Plug joints in a robot's wiring lie behind a removable cover on the upper arm, and this seal keeps coolant and chips away from them. Cover and arm meet metal to metal on a flat joint; from the middle of the opening, the arm's hole is 54 x 84 mm (x by z), the cover's hollow is 76 x 88 with 14 mm corners, and round the hollow the cover has a pocket 1 mm deep, 88 x 100 with 20 mm corners. Only two M6 hold the cover, at x/z −46/−73 and 59/−58, so its upper end is free and the seal must not push it off; the seal stays on the cover when that is opened, and 300 are needed a year.

With both screws near one end, softness matters most. Solid rubber squeezed by the same amount would push far harder and could lift the free upper end, so the seal is closed-cell foam, which also keeps coolant from soaking through.

The sheet is 1.5 mm thick in a 1 mm pocket. When the metal faces meet, the foam is squeezed by a third, whatever the torque on the screws.

The ring fills the pocket: 88 x 100 mm outside, 76 x 88 inside. That makes a band 6 mm wide all round, and corners of 20 and 14 mm keep the width even. It lies wholly outside the arm's hole, so it presses on solid metal everywhere.

The screws stand outside the ring, so it has no holes that could leak. It is laser-cut flat, which needs no tool, and glued into the pocket.

The part in build123d (millimetres):

```python
"""Arm gasket, drawn flat: y stands for the arm's z, and the middle of the opening lies at (-18, 145)."""

from typing import NamedTuple
from build123d import *

UP = (0, 0, 1)
FRONT = (1, 0, 0)
PITCH = {3: 0.5, 4: 0.7, 5: 0.8, 6: 1.0, 8: 1.25, 16: 1.5}
CLEARANCE = {3: 3.4, 4: 4.5, 5: 5.5, 6: 6.6, 8: 9}
COUNTERBORE = {3: 6, 4: 8, 5: 10, 6: 11, 8: 14}
LEAD_IN = 0.5
THIN_FOAM = 1.5


class Seat(NamedTuple):
    """A round recess or bore. One that fits has a lead-in; it is bored up to 100."""
    at: tuple
    out: tuple
    d: float
    depth: float
    fits: bool = False


def facing(at, out, x=None):
    return Plane(at, x or (UP if out[0] else FRONT), out)


ARM_WINDOW, ARM_HOLLOW, ARM_SEAL = ((-18, 145), 54, 84), (76, 88, 14), (88, 100, 20)  # in the arm; in its cover; round both


def polygon(*points):
    return Face(Wire.make_polygon(points))


def sketched(shape, at=(0, 0), **sizes):
    with BuildSketch() as sketch:
        with Locations(at):
            shape(**sizes)
    return sketch.face()


def rounded(at, width, height, radius):
    return sketched(RectangleRounded, at, width=width, height=height, radius=radius)


def broken(profile, chamfer=0.4, mouths=None):
    """A lathe profile of (diameter, z), anticlockwise, as (radius, z) with its outside corners chamfered. mouths: what comes off the first and the last."""
    corners, out, (first, last) = [Vector(d / 2, z) for d, z in profile], [], mouths or (chamfer, chamfer)
    for before, corner, after, size in zip(corners[-1:] + corners, corners, corners[1:] + corners[:1], [first, *[chamfer] * (len(profile) - 2), last]):
        back, on = before - corner, after - corner
        if size and corner.X and on.cross(back).Z > 0 and min(back.length, on.length) > size + 1.1 * chamfer:
            out += [corner + back.normalized() * size, corner + on.normalized() * size]
        else:
            out.append(corner)
    return [(p.X, p.Y) for p in out]


def turned(profile, chamfer=0.4):
    return Solid.revolve(Plane.XZ * polygon(*broken(profile, chamfer)), 360, Axis.Z)


def remove(*solids):
    add(list(solids), mode=Mode.SUBTRACT)


def drill_size(holes):
    """The drill ahead of a tap or reamer."""
    return round(holes.size - PITCH[holes.size], 2) if holes.kind == "tapped" else round(holes.size - 0.2, 1)


def drill_depth(holes):
    """How deep the drill's full diameter goes ahead of a tap or reamer in a blind hole."""
    return holes.depth + (2 * PITCH[holes.size] if holes.kind == "tapped" else 1)


def machine(*cuts):
    """Cuts seats and holes into the piece that is being built. Threads are drawn at their major diameter."""
    for cut in cuts:
        if isinstance(cut, Seat):
            steps, places = [(cut.d, -cut.depth), *([(cut.d, -LEAD_IN), (cut.d + 2 * LEAD_IN, 0)] if cut.fits else [(cut.d, 0)])], [cut.at]
        else:
            d, places = CLEARANCE[cut.size] if cut.kind == "clear" else cut.size, cut.at
            steps = [(d, -cut.depth), (d, 0)]
            if cut.kind == "tapped through":  # the tap runs on past the wall
                cut = cut._replace(kind="tapped", depth=cut.depth + 2 * PITCH[d])
                steps = [(d, -cut.depth), (d, 0)]
            if cut.kind in ("tapped", "reamed"):
                core = drill_size(cut)
                steps = [(core, -drill_depth(cut)), (core, -cut.depth), *steps]
            if cut.sink:
                steps += [(COUNTERBORE[cut.size], 0), (COUNTERBORE[cut.size], cut.sink)]
        cutter = turned([(0, steps[0][1]), *steps, (0, steps[-1][1])], 0)
        remove(*(facing(at, cut.out) * cutter for at in places))


def arm_seal_outline():
    return rounded(ARM_WINDOW[0], *ARM_SEAL)


def plate(outline, thickness, *cuts):
    with BuildPart() as piece:
        extrude(outline, amount=thickness, dir=UP)
        machine(*cuts)
    return piece.part


result = plate((arm_seal_outline() - rounded(ARM_WINDOW[0], *ARM_HOLLOW)).face(), THIN_FOAM)
```
